- At the end of each stroke of an air-driven bellows, this part pulls a small canister off an air hole, which reverses the pump.
- Datum: its seat on the bellows' PTFE piston, which has an M5 thread for a 12 mm stud.
- The canister is 11 mm inside and closed by a cap with a 7.7 mm hole. From its floor to the cap's inner face is 19.4 mm.
- With the bellows short, the canister's floor is 31 mm from the datum. The piston then moves 16 mm away, and must lift the canister in the last 1.6 mm.
- Air at 5 bar holds the canister on an 8 mm land: 25 N. Once lifted, it can be blown back in its 16 mm bore with up to 100 N.
- It is screwed in with the canister already round it. A 2 mm pin can pass through the canister, centred 1.25 mm from its floor.
- Dry, unoiled air, up to 100 lifts a minute; no metal. 600 a year.

This is a pull rod with a knob, knocked at every lift and never oiled. I turn it from PEEK, which is strong and wears well without metal.

The lengths follow from the timing. The cap's inner face ends 27.6 mm from the seat, so the knob's underside is at 26 mm and catches it 1.6 mm before the end. The knob is 4 mm thick. Its tip, at 30 mm, stays 1 mm short of the canister's floor when the bellows is short.

The knob is 10 mm across, which leaves 0.5 mm a side in the canister and overlaps the cap's hole by 1.15 mm all round. The 7 mm stem passes that hole with 0.35 mm a side. Blown back with 100 N, it sees 100 / 38.5 mm² = 2.6 MPa. The weakest section in pull is the 3.8 mm neck of the M5 stud: 100 N / 11.3 mm² = 8.8 MPa.

A slot 2 mm wide and 2.5 mm deep across the tip takes the pin, so the piston can be turned inside the closed canister.

The part in FreeCAD (millimetres):

```python
"""Shift piston."""

import math

import FreeCAD as App
import Part
from FreeCAD import Vector

M5 = (5, 0.8)  # diameter, pitch
EDGE = 0.5
WALL_X = 21
NECK_W = 4.5
SHIFT_SEAT_X = 85
STROKE = 16
RECESS_Z = 14
PISTON_X = WALL_X + STROKE / 2
CAN_FLOOR = 3
STEM_D, STEM_STUD = 7, 12
SLOT, SLOT_DEPTH = 2, 2.5  # a pin through the canister lies in the knob's slot to screw the shifter in or out
KNOB_D, KNOB_T, KNOB_ROOM = 10, 4, 1
STEM_L = SHIFT_SEAT_X - CAN_FLOOR - KNOB_ROOM - STROKE / 2 - PISTON_X - RECESS_Z


def relief(thread):
    """Width and depth of the groove in which an outside thread ends."""
    _, pitch = thread
    return min(round(2 * pitch), NECK_W), round(0.8 * pitch, 1)


def stud(thread, tip, shoulder=0):
    """Outline (radius, z) of an outside thread, from its chamfered tip to its relief."""
    (width, depth), r, way = relief(thread), thread[0] / 2, 1 if shoulder > tip else -1
    neck = shoulder - way * width
    return [(r - depth, tip), (r, tip + way * depth), (r, neck), (r - depth, neck), (r - depth, shoulder)]


def drum(d, z0, z1, edge=EDGE):
    """Outline of a cylinder whose edge at z1 is broken."""
    return [(d / 2, z0), (d / 2, z1 - math.copysign(edge, z1 - z0)), (d / 2 - edge, z1)]


def section(outline, bore=0):
    """The half section between an outline and a bore, to be revolved."""
    points = [(bore / 2, outline[0][1]), *outline, (bore / 2, outline[-1][1])]
    points.append(points[0])
    return Part.Face(Part.makePolygon([Vector(r, 0, z) for r, z in points]))


SHIFT_PISTON = [*stud(M5, -STEM_STUD), (STEM_D / 2, 0), (STEM_D / 2, STEM_L - KNOB_T), *drum(KNOB_D, STEM_L - KNOB_T, STEM_L)]

piston = section(SHIFT_PISTON).revolve(Vector(0, 0, 0), Vector(0, 0, 1), 360)

# the slot's cutter runs out past the knob at both ends and at the top
slot = Part.makeBox(KNOB_D + 2, SLOT, SLOT_DEPTH + 1, Vector(-KNOB_D / 2 - 1, -SLOT / 2, STEM_L - SLOT_DEPTH))

result = piston.cut(slot)
Part.show(result)
```
